- Two of these hold a condenser's fin pack, tubes, shroud and fan, about 1.4 kg in all, on a base pan. 4,000 a year.
- Datum: the pack's centre; x right, y rearward, z up, in mm. The fins fill x ±63.1, y ±22, z ±79.
- Twelve 7.94 tubes run along x, 12.7 apart in height from z = 69.85 down, alternately at y = 11 and −11. They slide in and are then expanded to 8.2. Their right ends widen from x = 64.8.
- The shroud's sides lie at x = ±63.1, behind the fins as far as y = 44, with screw holes at y = 32, z = ±35.
- The pan's top is at z = −89.4. It has 4.5 holes at x = 54.1 and −73.3, each at y = 0 and 34.
- Nuts 11 across and 4 high stand on the pan at (±80, −18).
- Cabinet air, sometimes damp.

The pan's holes lie 9 mm to the left of a plate at either end of the pack. One part therefore serves both ends without being handed: on the right its foot points under the fins, on the left it points outward.

I cut it from 1.21 mm galvanised sheet and bend the foot. That thickness fits the 1.7 mm between the fins and the widened tube ends, and the zinc withstands damp air.

The twelve tube holes are 8.12 mm, the size of those in the fins. The tubes slip in with 0.18 mm of play, and expanding them to 8.2 mm gives 0.08 mm of squeeze, which locks plate and fins together without screws. Holes of 8.2 mm would only just be filled, with no squeeze to lock the plate.

The plate runs back to y = 44, so the shroud screws straight to it through two 3.8 mm holes. The foot has two 3.3 mm holes for tapping screws from under the pan, so no nuts are needed above it.

Ahead of y = −8 the foot is cut away. Otherwise the left plate would stand on the nut there.

CAD program (CadQuery, mm):

```python
"""End plate. Its upright lies from x = 0 to one sheet; x = 0 is 63.1 right or 64.3 left of the fin pack's centre, from which y and z are measured."""

import math
import cadquery as cq

SIDES = (1, -1)
SHEET = 1.21
PLATE = 1.9
CLEAR = {3: 3.4, 3.5: 3.8, 4: 4.5, 6: 6.6}
PILOT = {2.9: 2.3, 3.5: 2.7, 4.2: 3.3}
SKIRT_Z = 13.5
BASE_TOP = SKIRT_Z + SHEET + PLATE
FIN_D = 44
FIN_H = 158
CONDENSER_Z = 106
PLENUM = 22
TUBE_PITCH = 25.4
PASSES = 12
FIN_HOLE = 8.12  # the plate's tube holes match the fins'; tubes expanded to 8.2 lock in both
TUBES = [((-1) ** k * TUBE_PITCH * math.cos(math.radians(30)) / 2, ((PASSES - 1) / 2 - k) * TUBE_PITCH / 2) for k in range(PASSES)]
SHROUD_SCREW_Y, SHROUD_SCREW_Z, END_FOOT_X, END_FOOT_YS = FIN_D / 2 + 10, 35, -9, (0, 34)

foot = BASE_TOP - CONDENSER_Z

# The bent sheet, with an inside radius of one sheet
plate = (
    cq.Workplane("XZ", origin=(0, -FIN_D / 2 + 4, 0))
    .moveTo(END_FOOT_X - 7, foot)
    .lineTo(-SHEET, foot)
    .tangentArcPoint((SHEET, foot + 2 * SHEET), relative=False)
    .lineTo(SHEET, FIN_H / 2)
    .lineTo(0, FIN_H / 2)
    .lineTo(0, foot + 2 * SHEET)
    .tangentArcPoint((-SHEET, foot + SHEET), relative=False)
    .lineTo(END_FOOT_X - 7, foot + SHEET)
    .close()
    .extrude(-(FIN_D + PLENUM - 4))
)

# clears the nut on the pan
plate = plate.cut(
    cq.Workplane("XY", origin=(-FIN_D, -FIN_D, foot))
    .box(FIN_D + SHEET, FIN_D + END_FOOT_YS[0] - 8, 10, centered=False)
)

tube_holes = cq.Workplane("YZ").pushPoints(TUBES).circle(FIN_HOLE / 2).extrude(SHEET)
shroud_holes = (
    cq.Workplane("YZ")
    .pushPoints([(SHROUD_SCREW_Y, s * SHROUD_SCREW_Z) for s in SIDES])
    .circle(CLEAR[3.5] / 2)
    .extrude(SHEET)
)
foot_holes = (
    cq.Workplane("XY", origin=(0, 0, foot))
    .pushPoints([(END_FOOT_X, y) for y in END_FOOT_YS])
    .circle(PILOT[4.2] / 2)
    .extrude(SHEET)
)

result = plate.cut(tube_holes).cut(shroud_holes).cut(foot_holes)
```
